Five of these join a robot's thin ABS base cover to its steel chassis plate, so that the cover can be taken off from below. The plate is 4 mm thick and has a 4.5 mm hole, 19 mm inside its straight edge. Take the hole's axis and the plate's top as datum. The cover's inner face is then 25.2 mm out, leans inward by 2.6 degrees toward the top, and is to be bonded. Its rim ends 2 mm below the plate's top and needs support. If staff lift the 40 kg robot by its cover, the four lugs at its sides carry nearly all of it, about 100 N each, upward at the cover; the fifth is in front. Other parts leave 10 mm inboard of the axis and 30 mm to either side of it. Robots are built at 100 a year, which makes 500 lugs.

ABS bonds well to an ABS cover, and at 500 small blocks a year printing needs no tool. I print the lug on its side, so that the layers run along the profile and the lifting force doesn't peel them apart.

It is a gusseted block 30 mm wide. The bonding face is 22 mm high and leans with the cover; 100 N over 30 × 22 mm is only 0.15 MPa. The foot is 10 mm high and takes a heat-set M4 insert, so the screw can be undone many times.

Lifting tips the lug about its inner end, 7 mm behind the screw. The insert then feels 100 × 32 / 7 = 460 N, which I would test.

A heel reaches down over the plate's edge with 0.3 mm of play and squares the lug while it is screwed on. A toe of that heel reaches about 1.5 mm under the cover's rim and sets its height while the glue cures.

CAD program (build123d, mm):

```python
"""Cover lug."""

import math
from build123d import *

BOND = 0.1
BASE_W, BASE_R, BASE_Z, BASE_DRAFT = 490, 111, 32, 2.6
BASE_WALL = 2.7
PRINT_PLAY = 0.3
PLATE_W, PLATE_T, PLATE_TOP = 472, 4, 34
LUG_W = 30
LUG_H = 22
LUG_FOOT = 10
COVER_LUG_R = 217
UP = (Align.CENTER, Align.CENTER, Align.MIN)
CUT = Mode.SUBTRACT


def sin(a):
    return math.sin(math.radians(a))


def cos(a):
    return math.cos(math.radians(a))


def tan(a):
    return math.tan(math.radians(a))


def base_r(a, z):
    """From the middle to the base's upright wall."""
    s, c = sorted((abs(sin(a)), abs(cos(a))))
    flat, r = BASE_W / 2 - BASE_R, BASE_R - (z - BASE_Z) * tan(BASE_DRAFT)
    if s * (flat + r) <= c * flat:
        return (flat + r) / c
    return flat * (s + c) + math.sqrt(r * r - (flat * (c - s)) ** 2)


def lug(reach):
    """A gusseted block with its screw on the origin; it runs out toward -y."""
    with BuildPart() as block:
        with BuildSketch(Plane.YZ):
            Polygon((-reach, 0), (7, 0), (7, LUG_FOOT), (-7, LUG_FOOT), (-16, LUG_H), (-reach, LUG_H), align=None)
        extrude(amount=LUG_W / 2, both=True)
    return block.part


wall = base_r(0, PLATE_TOP) - BASE_WALL - BOND / 2 - COVER_LUG_R
heel, rim = PLATE_W / 2 + PRINT_PLAY - COVER_LUG_R, BASE_Z - BOND - PLATE_TOP
with BuildPart() as part:
    add(lug(wall + 5))
    split(bisect_by=Plane((0, -wall, 0), z_dir=(0, cos(BASE_DRAFT), -sin(BASE_DRAFT))))
    with BuildSketch(Plane.YZ):  # a heel against the plate's edge squares it, and the cover's rim stands on its toe
        Polygon((-heel, 0), (0.4 - wall, 0), (0.4 - wall, rim), (-wall - 1.6, rim), (-wall - 1.6, -PLATE_T), (-heel, -PLATE_T), align=None)
    extrude(amount=LUG_W / 2, both=True)
    Cylinder(2.5, LUG_FOOT, align=UP, mode=CUT)  # heat-set insert M4

result = part.part
```
